- 300,000 a year, one in each plug under the units of a stackable battery.
- Job: joins the protective earth of a unit to the unit below as it is lowered. It must touch before the power pins and part after them, by at least 2 mm.
- Depths count downward from the back face of the plug housing. The housing has a press bore 9.6 mm across and 6 mm deep, then a 6.2 mm hole that ends at 7.5 mm.
- The socket below has a 6.4 mm mouth and sprung fingers for a 6 mm pin. Its bottom lies at 36.7 mm, and 2 mm must stay free there.
- The power pins end at 32 mm and meet identical fingers at the same depth.
- A 10 mm² stranded lead is soldered on above the back face. A lock sleeve with a 7.3 mm bore then closes round the joint and bars the way out.
- Loads: fault current only; about 7 N of sliding force, an estimate.

Length decides this pin. Its tip lies 34.5 mm below the housing's back face, so it touches 2.5 mm before the power pins and still has 2.2 mm free in the socket.

I cold form it from 7 mm wire of copper-chromium-zirconium. This conducts nearly as well as pure copper but is harder, so the sprung fingers score it less. It gets 4 µm of silver for a low contact resistance.

- **Shank:** 6 mm, or 28 mm² of copper, against 10 mm² in the lead. A 1.5 mm radius at the tip leads it into the 6.4 mm mouth.
- **Collar:** 9.63 mm in a 9.6 mm bore, 6 mm long. Its front shoulder takes the pull as units part, and its back face bears on the lock as they mate.
- **Solder cup:** 4.6 mm across and 13 mm deep for the stranded lead. The barrel keeps the wire's 7 mm, which passes through the lock's sleeve and leaves 22 mm² of copper round the cup.

The part in FreeCAD (millimetres):

```python
"""Earth pin. Heights count upward from the top of the unit below; the plug housing's back face lies at 37.5 (PLUG_TOP)."""

import math

import FreeCAD as App
import Part
from FreeCAD import Vector

MOULD_WALL = 2.5
CUP_H = 35
SEAT_L = 6
SEAT_TIGHT = 0.03
POWER = dict(pin=6, collar=9.6, barrel=7, wire=4.6, cup=13, tail=14)  # pin, and solder cup for 10 mm2
EARTH_TIP = 3
PLUG_TOP = CUP_H + MOULD_WALL


def outline(points):
    """A polygon; a third number rounds that corner."""
    corners = [Vector(p[0], 0, p[1]) for p in points]
    rounds = []
    for i, p in enumerate(points):
        corner = corners[i]
        if len(p) == 3:
            r = p[2]
            back = (corners[i - 1] - corner).normalize()
            ahead = (corners[(i + 1) % len(corners)] - corner).normalize()
            half = back.getAngle(ahead) / 2
            start = corner + back * (r / math.tan(half))
            middle = corner + (back + ahead).normalize() * (r / math.sin(half) - r)
            end = corner + ahead * (r / math.tan(half))
            rounds.append((start, middle, end))
        else:
            rounds.append((corner, corner, corner))
    edges = []
    for i, (start, middle, end) in enumerate(rounds):
        if len(points[i]) == 3:
            edges.append(Part.Arc(start, middle, end).toShape())
        following = rounds[(i + 1) % len(rounds)][0]
        edges.append(Part.LineSegment(end, following).toShape())
    return Part.Face(Part.Wire(edges))


def turned(sketch):
    """Revolves a half section (radius, height) about the upright axis."""
    return sketch.revolve(Vector(0, 0, 0), Vector(0, 0, 1), 360)


def contact_tail(size, collar, root, way):
    """Half section of a solder cup and of the knurled collar that is pressed into the moulding; the knurl is not drawn. The cup points the way."""
    barrel, wire, seat = size["barrel"] / 2, size["wire"] / 2, (collar + SEAT_TIGHT) / 2
    end, floor = size["tail"], size["tail"] - size["cup"]
    section = [(0, floor), (wire, floor), (wire, end), (barrel, end), (barrel, 0), (seat, 0), (seat, 0.4 - SEAT_L), (seat - 0.1, -SEAT_L)]
    return [(r, root + way * z) for r, z in section]


def pin_section(size, tip):
    pin = size["pin"] / 2
    return [*contact_tail(size, size["collar"], PLUG_TOP, 1), (pin, PLUG_TOP - SEAT_L), (pin, tip, pin / 2), (0, tip)]


section = pin_section(POWER, EARTH_TIP)

result = turned(outline(section))
Part.show(result)
```
